In a wire bonder's head, a rocking arm hangs on flat spring leaves. Each leaf end is held against a machined seat, and this part spreads the screw's pressure over it. We need 3,200 a year.

All sizes are from the centre of the hole in the leaf end:

- The leaf is 10 mm wide and 0.3 mm thick, of spring steel, with a 3.4 mm hole. It ends 5 mm outward of the datum.
- The seat under it has an M3 thread on the datum. The screw's head is 5.5 mm across and pulls with 1 kN.
- The seat's edge lies 5 mm inward. The leaf must start to bend there, across its full width.
- The leaf bends up to 4.5° one way and 0.5° the other, many millions of times, and puts up to 28 N mm on its clamped end. It may also pull with 20 N.
- The air is that of a clean room: no rust, no flaking coating.

The leaf must be gripped right up to the seat's edge, or its free length changes and the pivot with it. The plate is therefore 10 mm square with a 3.4 mm hole in its middle. It covers the leaf's full width and reaches 5 mm to the bending line. Being square, it fits any way round.

It is 2 mm thick. At equal width that makes it about 300 times as stiff as the 0.3 mm leaf, (2 / 0.3)³, so it carries the screw's pressure out beyond the 5.5 mm head. The bending moment lifts at the edge with only 28 / 5 = 6 N. Against the 20 N pull, 1 kN at a friction of 0.1 holds 100 N on one face alone.

Stainless 304 needs no coating. The plates are laser-cut from sheet, tumbled so that no burr nicks the leaf, and passivated.

CAD program (build123d, mm):

```python
"""Leaf plate."""

from build123d import *

UP = (0, 0, 1)
FRONT = (1, 0, 0)
RIGHT = (0, 1, 0)
CUT = Mode.SUBTRACT


def both(half, middle=0):
    return (middle - half, middle + half)


def block(x, y, z, mode=Mode.ADD):
    with Locations((sum(x) / 2, sum(y) / 2, sum(z) / 2)):
        Box(abs(x[1] - x[0]), abs(y[1] - y[0]), abs(z[1] - z[0]), mode=mode)


def stretch(sketch, axis, span, mode=Mode.ADD):
    """Extrudes a sketch over a span of the axis. Its coordinates are (y, z) along x, (x, z) along y, (x, y) along z."""
    low, high = sorted(span)
    plane, way = {"x": (Plane.YZ.offset(low), FRONT), "y": (Plane.XZ.offset(-low), RIGHT), "z": (Plane.XY.offset(low), UP)}[axis]
    extrude(plane * sketch, amount=high - low, dir=way, mode=mode)


def pattern(sketch, places):
    return Sketch([Pos(*place) * sketch.face() for place in places])


def rod(axis, span, d, at=((0, 0),), mode=Mode.ADD):
    with BuildSketch() as s:
        Circle(d / 2)
    stretch(pattern(s.sketch, at), axis, span, mode)


METRIC = {1.6: (0.35, 1.8, 3, 3.5, 1.5), 2: (0.4, 2.4, 3.8, 4.4, 1.5), 2.5: (0.45, 2.9, 4.5, 5, 2), 3: (0.5, 3.4, 5.5, 6, 2.5), 4: (0.7, 4.5, 7, 7.5, 3),
          5: (0.8, 5.5, 8.5, 9.5, 4), 6: (1, 6.6, 10, 11, 5), 8: (1.25, 9, 13, 14, 6), 12: (1.75, 13.5, 18, 20, 10)}
LEAF = (32, 10, 0.3)
LEAF_PLATE_T = 2

with BuildPart() as p:
    block(both(LEAF[1] / 2), both(LEAF[1] / 2), (0, LEAF_PLATE_T))
    rod("z", (0, LEAF_PLATE_T), METRIC[3][1], mode=CUT)

result = p.part
```
